Needed: the finger piece by which an operator slides a locking bolt in the rim of a microtome's handwheel. It goes round with the wheel. Radii are from the wheel's axis, distances outwards from the wheel's back face.

- It sits on a 3 mm steel pin that stands radially out of the rim and ends at 83 mm radius.
- The pin is at 20 mm, and slides to 12 mm when the wheel is locked.
- The rim's radius is 76 mm at most along that path.
- The machine's hood reaches out to 6 mm.
- A brake lever below the wheel, when raised, comes within 89 mm of the axis, in the tab's path.
- A finger pushes with about 5 N, and pulls back against a spring of up to 6 N.
- Often touched; wiped with 70% ethanol.
- 300 a year.

Two neighbours set the tab's height. It starts at 76.3 mm radius, 0.3 mm off the rim at its widest, and ends at 87.3 mm, which passes the raised brake lever with 1.7 mm to spare. That gives a finger 11 mm to push on, and the tab is as wide as it is high.

It is 5 mm thick, which leaves 1 mm of metal on each side of the pin. With the wheel locked, its inner side is still at least 3.5 mm clear of the hood.

The pin's hole is reamed to 2.98 mm for a press fit, since the pin alone carries the tab and keeps it square. The hole is 7 mm deep and blind: the pin sits 6.7 mm in, and the outer end stays smooth. The two outer corners are rounded to 3 mm, because they go round close to the operator's hand.

Forces of a few newtons ask little of the material. Aluminium 6061-T6 mills quickly from bar, and black anodising stands up to fingers and ethanol.

The model, in OpenSCAD:

```openscad
// Latch tab. The origin is on the pin's axis at the tab's inner end, 76.3 mm from
// the wheel's axis; y points away from the wheel's axis, z runs parallel to it.

$fn = 96;

TIGHT = 0.02;
eps = 0.01;

width = 11;
length = 11;
thickness = 5;
corner_r = 3;
hole_d = 3 - TIGHT;
hole_depth = 7;

module outline() {
    hull() {
        translate([-width / 2, 0])
            square([width, length - corner_r]);
        for (side = [-1, 1])
            translate([side * (width / 2 - corner_r), length - corner_r])
                circle(r = corner_r);
    }
}

difference() {
    linear_extrude(height = thickness, center = true)
        outline();

    translate([0, -eps, 0])
        rotate([-90, 0, 0])
            cylinder(d = hole_d, h = hole_depth + eps);
}
```
